When our quadcopter lands nose down, something cheap should hit first. Design that bumper; 300 a year.

Zero is on the floor under the frame's centre, x left, y aft, z up. A flat plate with its underside at z = 3 covers the nose back from y = −66.5. Ahead of it, two side walls, x 10.5 to 16.5 on each side, have their lower edge at z = 5.5 as far as y = −72, then slope up and forward to y = −81.8 at z = 22.2. M3 threads in these walls open downward at (±13.5, −62.5), starting at z = 5.5; the plate has clearance holes there.

The aircraft stands on z = 0, and nothing hard may touch the ground. The screws must stay tight through repeated knocks in heat and cold.

The bumper has to give and recover, so it is moulded in TPU. Its sole lies on the floor plane. The body fills the 3 mm under the plate, steps up ahead of the plate's edge and ends in two horns that cover the walls' lower front corners to about z = 10.6. At 35.2 mm wide it stands 1.1 mm proud of each wall, so a glancing blow meets TPU. Between the horns it is cut away, which saves material.

In a steep dive onto flat ground the soft feet under the front motors hit first, as they reach y = −94, but a stone between them meets the nose. The walls' rounded tips reach y = −81.3. Shorter horns, ending at y = −78.7, would let the bare walls lead the bumper by up to 2.6 mm past about 80° nose down. The horns' front point is therefore at y = −85. Rounded by 1 mm it reaches y = −83.8, 2.5 mm ahead of the walls.

Soft plastic creeps under a screw head. Each hole is therefore 4.5 mm, to take a short metal spacer that carries the clamping load, while the 1.2 mm of TPU round it is squeezed by only 0.2 mm. Medium threadlocker keeps the knocks from turning the screws loose. A 6.2 mm counterbore, 1.8 mm deep, sinks the screw head clear of the ground. The side edges are rounded by 0.4 mm.

The part in build123d (millimetres):

```python
"""Chin bumper."""

from build123d import *

FOOT_T = 5.5
PLATE_T = 2.5
Z_ARM = FOOT_T
Z_BOTTOM = Z_ARM - PLATE_T
M3_HEAD_ROOM = 6.2
SPACER_D = 4.5  # standard M3 spacer; it carries a screw's load through a soft piece
POST_X = 13.5
NOSE_SCREW_Y = -62.5
CHIN_OUT, CHIN_IN, CHIN_WEB_Y, CHIN_SEAT = 17.6, 9.5, -70, 1.8
CHIN = [(-57, Z_BOTTOM, 0), (-57, 2, 0.5), (-59, 0, 1), (-74, 0, 2), (-85, 7.5, 1), (-75.3, 10.7, 0.6), (-72.2, Z_ARM - 0.1, 2), (-66.7, Z_ARM - 0.1, 0), (-66.7, Z_BOTTOM, 0)]  # the foremost point keeps the horns ahead of the side walls' tips


def both_sides(half):
    """A left half's rows, followed by the right half's."""
    return [*half, *[(-x, y, r) for x, y, r in reversed(half)]]


def profile(rows, plane=Plane.XY):
    """A flat outline through rows of (u, v, corner radius)."""
    if sum(a[0] * b[1] - a[1] * b[0] for a, b in zip(rows, [*rows[1:], rows[0]])) < 0:
        rows = rows[::-1]
    with BuildSketch() as outline:
        Polygon(*[row[:2] for row in rows], align=None)
        for u, v, radius in (row for row in rows if len(row) > 2 and row[2]):
            fillet(outline.vertices().sort_by_distance((u, v, 0))[0], radius)
    return plane * outline.sketch


CHIN_SCREWS = [(-POST_X, NOSE_SCREW_Y), (POST_X, NOSE_SCREW_Y)]

gap = both_sides([(CHIN_IN, -86, 0), (CHIN_IN, CHIN_WEB_Y - 3, 1), (CHIN_IN - 3, CHIN_WEB_Y, 1)])
with BuildPart() as chin:
    extrude(profile(CHIN, Plane.YZ), CHIN_OUT, both=True)
    fillet([edge for edge in chin.edges() if abs(edge.center().X) > CHIN_OUT - 0.1], 0.4)
    extrude(profile(gap), 12, mode=Mode.SUBTRACT)
    with Locations(*[Plane((x, y, 0), z_dir=(0, 0, -1)) for x, y in CHIN_SCREWS]):
        CounterBoreHole(SPACER_D / 2, M3_HEAD_ROOM / 2, CHIN_SEAT)

result = chin.part
```
